This shaft carries the armature of a brushed motor and drives a gearhead. Positions are measured back from its front end.

- Sun gear: enters the front end with a shank of 4.015 mm (within 0.0025), 12 mm long.
- Front bearing 608 (bore 8): from 15 to 22 mm, without play on the shaft.
- Lamination pack, bore 10: from 34 to 66 mm.
- Winding head: fills the 8 mm behind the pack, outside a diameter of 16 mm.
- Commutator, bore 10, 13 mm long: from 74 mm.
- Rear bearing 608: from 90 to 97 mm. It already sits in the motor's end, behind the brushes, when the shaft goes in, so no press can reach it.
- Torque 0.66 N m at peak, speed 3,200 rpm.
- Pack and commutator must stop at their places without a gauge.
- 3,000 a year.

The sun gear's seat decides the front end. A 4 mm H6 bore in an 8 mm journal leaves a 2 mm wall. It is 13.5 mm deep and its drill point ends at 14.2 mm, just short of the bearing, which therefore grips solid steel. At the loosest fit 0.0045 mm of interference remains. That presses with about 87 MPa and holds 0.12 x 87 x pi x 4² x 12 / 2 = 3.1 N m, against 0.66.

A collar, 12 mm across and 8 mm long, stands where the winding head will be. The pack is pressed up to it from the front and the commutator from behind, both on 10.03 mm seats.

The front journal is 8.005 mm, for a press fit. The rear one is 7.975 mm, so that it slides into the waiting bearing with retaining compound.

The shaft is turned from heat-treated 42CrMo4 bar, and its journals are ground.

The part in CadQuery (millimetres):

```python
"""Armature shaft. Its front end is z = 0 and its rear end z = -97.

PLANET_Z, A_MOTOR_BEARINGS, ARMATURE_END and ARMATURE_Z are counted from the gearhead's front face, 47 mm ahead of the shaft's front end.
"""

import math
import cadquery as cq

DRILL_POINT, MOUTH = 140, 0.3

JOURNAL_GRIP = 0.005
JOURNAL = 8 + JOURNAL_GRIP
PRESS = 0.03
SUN_L = 15
SUN_SHANK = (4, 12)
PLANET_L = 13
PLANET_Z = -45
A_MOTOR_BEARINGS = (-69, -144)
BONDED_JOURNAL = 7.975  # slides into the rear bearing, which lies behind the brushes, with retaining compound
ARMATURE_END = PLANET_Z + PLANET_L - SUN_L
ARMATURE_Z = -113
ARMATURE_BORE = 10
WINDING_HEAD = 8
ARMATURE_SEAT, ARMATURE_COLLAR = ARMATURE_BORE + PRESS, 12  # pack and commutator are pressed up to the collar between them


def turned(d, front, rear):
    """A plain length of the shaft, between two z counted from the gearhead's front face."""
    return cq.Workplane("XY", origin=(0, 0, front - ARMATURE_END)).circle(d / 2).extrude(rear - front)


front_journal = turned(JOURNAL, ARMATURE_END, A_MOTOR_BEARINGS[0]).faces(">Z").edges().chamfer(0.4)
pack_seat = turned(ARMATURE_SEAT, A_MOTOR_BEARINGS[0], ARMATURE_Z).faces(">Z").edges().chamfer(0.3)
collar = turned(ARMATURE_COLLAR, ARMATURE_Z, ARMATURE_Z - WINDING_HEAD).edges("%CIRCLE").chamfer(0.2)
commutator_seat = (
    turned(ARMATURE_SEAT, ARMATURE_Z - WINDING_HEAD, A_MOTOR_BEARINGS[1] + 7)
    .faces("<Z").edges().chamfer(0.3)
)
rear_journal = (
    turned(BONDED_JOURNAL, A_MOTOR_BEARINGS[1] + 7, A_MOTOR_BEARINGS[1])
    .faces("<Z").edges().chamfer(0.5)
)

# reamed seat of the sun's shank
seat_r, seat_depth = SUN_SHANK[0] / 2, SUN_SHANK[1] + 1.5
point = seat_r / math.tan(math.radians(DRILL_POINT / 2))
sun_seat = (
    cq.Workplane("XZ")
    .polyline([
        (0, 0),
        (seat_r + MOUTH, 0),
        (seat_r, -MOUTH),
        (seat_r, -seat_depth),
        (0, -seat_depth - point),
    ])
    .close()
    .revolve(360, (0, 0), (0, 1))
)

result = (
    front_journal
    .union(pack_seat)
    .union(collar)
    .union(commutator_seat)
    .union(rear_journal)
    .cut(sun_seat)
)
```
